- Job: join a prosthetic knee to the socket above it, so that the prosthetist can tilt the socket and lock it.
- Datum: the plane where the pyramid rises from its dome; z up.
- Above: the standard coupling. Four-sided pyramid, 11 mm high, 17 mm across its top, faces undercut 14°, on a dome of 25 mm radius. Four M8 set screws press on the faces at z = 6.5; the receiver bears on the dome out to 16 mm radius.
- Below: a slit clamping collar with an M36 × 1.5 thread, 12 mm deep, its top at z = -5.1.
- Worst load: 1500 N with 199 N m of bending, repeated at every step.
- Sweat and rain reach it.
- 1,000 a year.

The neck under the undercut faces decides this part. The receiver tips about its rim, so the neck is pulled with 199 N m / 16 mm = 12.4 kN. On a neck 12.9 mm square that is 75 MPa on average. The set screws and the notch raise it to an estimated 330 MPa at the root, still to be tested.

I therefore use stainless 420, tempered, which combines strength with resistance to sweat. Body, dome and thread are turned; the four faces are milled from a 22 mm blank.

Each face runs into the dome on a 2.5 mm radius. That is as large as fits: it ends 3.1 mm up, just below the set screws' points. The thread is 11 mm long. From below, a hollow 24 mm wide and 8 mm deep saves mass. It leaves 8 mm of steel under the neck and a ring 6 mm thick, thread included.

The model, in OpenSCAD:

```openscad
// Knee pyramid.

$fn = 96;
eps = 0.01;

LEAD = 0.5;  // lead-in of bores and shafts
PYRAMID_TOP = 17;
PYRAMID_H = 11;
PYRAMID_FLANK = 14;
PYRAMID_BLANK = 22;
PYRAMID_ROOT = 2.5;  // radius under each flank; it ends just short of the set screw's point
DOME_R = 25;
CONNECTOR_D = 36;
CONNECTOR_L = 11;
CONNECTOR_HOLLOW = [24, 8];  // diameter, depth

// Height of the dome at a radius, from the pyramid's neck.
function dome_z(r) = sqrt(pow(DOME_R, 2) - pow(r, 2)) - sqrt(pow(DOME_R, 2) - pow(PYRAMID_BLANK / 2, 2));

// Half the pyramid's width at a height over its neck.
function flank_at(z) = PYRAMID_TOP / 2 - (PYRAMID_H - z) * tan(PYRAMID_FLANK);

// The turned outline from the dome's rim up to the blank of the pyramid.
function pyramid_top(d, steps = 16) = concat(
    [for (i = [0:steps]) let (r = d / 2 - (d - PYRAMID_BLANK) / 2 * i / steps) [r, dome_z(r)]],
    [[PYRAMID_BLANK / 2, PYRAMID_H - LEAD], [PYRAMID_BLANK / 2 - LEAD, PYRAMID_H]]
);

ROOT_X = flank_at(0) + PYRAMID_ROOT / tan((90 - PYRAMID_FLANK) / 2);  // where the root's radius meets the floor

module pyramid_flank(steps = 24) {
    top = PYRAMID_H + 1;
    start = 180 - PYRAMID_FLANK;
    root = [for (i = [0:steps]) let (a = start + (270 - start) * i / steps)
        [ROOT_X + PYRAMID_ROOT * cos(a), PYRAMID_ROOT + PYRAMID_ROOT * sin(a)]];
    rotate([90, 0, 0])
        linear_extrude(height = 2 * PYRAMID_BLANK, center = true)
            polygon(concat(root, [[PYRAMID_BLANK, 0], [PYRAMID_BLANK, top], [flank_at(top), top]]));
}

KNEE_PYRAMID_FOOT = dome_z(CONNECTOR_D / 2) - CONNECTOR_L;
KNEE_PYRAMID_OUTSIDE = concat(
    [[CONNECTOR_D / 2 - 1, KNEE_PYRAMID_FOOT], [CONNECTOR_D / 2, KNEE_PYRAMID_FOOT + 1]],
    pyramid_top(CONNECTOR_D)
);

module pyramid() {
    difference() {
        rotate_extrude()
            polygon(concat([[0, KNEE_PYRAMID_FOOT]], KNEE_PYRAMID_OUTSIDE, [[0, PYRAMID_H]]));
        for (a = [0:90:270])
            rotate([0, 0, a]) pyramid_flank();
        translate([0, 0, KNEE_PYRAMID_FOOT - eps])
            cylinder(d = CONNECTOR_HOLLOW[0], h = CONNECTOR_HOLLOW[1] + eps);
    }
}

pyramid();
```
